This is the housing under a robot's fixed touch screen, and also its neck. 200 a year, indoors, seen from all sides.

Datum: the centre of the screen's face, which lies 18 degrees from level; depths square to it.
- **Front frame:** 272 × 176 mm, corners of 10 mm, its back at 7 mm depth. The housing starts there, flush with it.
- **Rails on the frame, which hold the display:** outer faces 133.3 mm to each side, with M2 threads at 10.5 mm depth, 40 mm ahead of and behind centre.
- **Electronics:** to 16 mm depth.
- **Robot's cap:** a flat seat tilted 4 degrees to the screen, deeper toward the rear. Its centre is 40.8 mm deep and 13.3 mm ahead of the screen's centre. M4 threads lie at (±42, ±32) round it, a cable in the middle.

A visitor may push the rear edge level with 60 N, 70 mm above the seat.

A shallow tub that funnels down to a foot is hollow, visible and too big to print cheaply 200 times a year. I mould it in PC-ABS, which is tougher than plain ABS at the neck.

The rim matches the frame's 272 × 176 mm. The side walls are 2.2 mm with 1 degree of draft and leave 0.5 mm beside the rails at the rim. All surfaces narrow toward the foot, so the mould opens straight. The four countersunk side holes for the M2 screws are drilled afterwards in a jig, which saves slides in the tool.

The foot is 122 × 110 mm. It has 4.5 mm holes for the M4 screws and a 24 mm hole for the cable. They stand square to the foot, 4 degrees off the way the mould opens, so they are drilled afterwards too.

The 60 N push makes 4.2 N m, or about 33 N on each of two screws 64 mm from the other pair. With 18 mm from screw to wall, the 2.5 mm floor sees roughly 16 MPa, and PC-ABS yields near 50.

The model, in CadQuery:

```python
"""Screen back."""

import math
import cadquery as cq

MOULD_DRAFT = 1
CREASE_Z = 849
HEAD_TILT = 14
CAP_FLOOR = 35
SCREEN_Z = 928
SCREEN_TILT = 18
SCREEN = (272, 176)
SCREEN_R = 10
BEZEL_T = 4
SCREEN_TRIM_T = 3
SCREEN_T = 16
SCREEN_WALL = 2.2
FOOT = (122, 110)
FOOT_T = 2.5
RAIL_SCREW_AT = (40, -10.5)  # along the side, and under the top face
NECK_SCREW_AT = (42, 32)
NECK_HOLE = 30
CLEAR = {2: 2.4, 3: 3.4, 4: 4.5, 5: 5.5, 6: 6.6, 8: 8.5}
SINK = {2: 4.7, 3: 6.8}


def sin(degrees):
    return math.sin(math.radians(degrees))


def cos(degrees):
    return math.cos(math.radians(degrees))


def tan(degrees):
    return math.tan(math.radians(degrees))


def slanted(z, tilt):
    """A plane through the robot's upright centre line, z above the floor, rising toward the rear."""
    return cq.Plane((0, 0, z), (1, 0, 0), (0, -sin(tilt), cos(tilt)))


def corners(x, y):
    return [(x, y), (-x, y), (-x, -y), (x, -y)]


HEAD = slanted(CREASE_Z, HEAD_TILT)
SCREEN_PLANE = slanted(SCREEN_Z, SCREEN_TILT)
FOOT_Y = CAP_FLOOR * tan(HEAD_TILT)  # the screen's foot stands on the centre line
NECK_SCREWS = [(x, FOOT_Y + y) for x, y in corners(*NECK_SCREW_AT)]


def screen_outline(inset=0.0, z=0.0):
    return (
        cq.Sketch()
        .rect(SCREEN[0] - 2 * inset, SCREEN[1] - 2 * inset)
        .vertices()
        .fillet(max(SCREEN_R - inset, 2))
        .moved(cq.Location((0, 0, z)))
    )


FOOT_PLANE = cq.Plane(SCREEN_PLANE.location.inverse * HEAD.location * cq.Location((0, 0, CAP_FLOOR)))
BACK_TOP = -BEZEL_T - SCREEN_TRIM_T


def screen_tub():
    """The screen's back as it leaves the mould."""
    def foot(inset, lift):
        return (
            cq.Sketch()
            .rect(FOOT[0] - 2 * inset, FOOT[1] - 2 * inset)
            .vertices()
            .fillet(4)
            .moved(FOOT_PLANE.location * cq.Location((0, FOOT_Y, lift)))
        )

    hollow = (
        cq.Workplane("XY")
        .placeSketch(screen_outline(SCREEN_WALL, BACK_TOP))
        .extrude(-SCREEN_T - BACK_TOP + SCREEN_WALL, taper=MOULD_DRAFT)
        .union(
            cq.Workplane("XY")
            .placeSketch(screen_outline(5.5, -SCREEN_T + SCREEN_WALL), foot(1, FOOT_T))
            .loft(ruled=True)
        )
    )
    return (
        cq.Workplane("XY")
        .placeSketch(screen_outline(0, BACK_TOP))
        .extrude(-SCREEN_T - BACK_TOP, taper=MOULD_DRAFT)
        .faces("<Z")
        .edges()
        .fillet(2)
        .union(
            cq.Workplane("XY")
            .placeSketch(screen_outline(5, -SCREEN_T), foot(0, 0))
            .loft(ruled=True)
        )
        .cut(hollow)
    )


back = screen_tub()
for side in (1, -1):
    rail_side = cq.Plane((side * SCREEN[0] / 2, 0, RAIL_SCREW_AT[1]), (0, side, 0), (side, 0, 0))
    back = (
        back.copyWorkplane(cq.Workplane(rail_side))
        .pushPoints([(RAIL_SCREW_AT[0], 0), (-RAIL_SCREW_AT[0], 0)])
        .cskHole(CLEAR[2], SINK[2], 90, depth=SCREEN_WALL + 1)
    )

back_holes = (
    cq.Workplane(FOOT_PLANE)
    .pushPoints(NECK_SCREWS)
    .circle(CLEAR[4] / 2)
    .pushPoints([(0, FOOT_Y)])
    .circle((NECK_HOLE - 6) / 2)
    .extrude(10, both=True)
)

result = back.cut(back_holes)
```
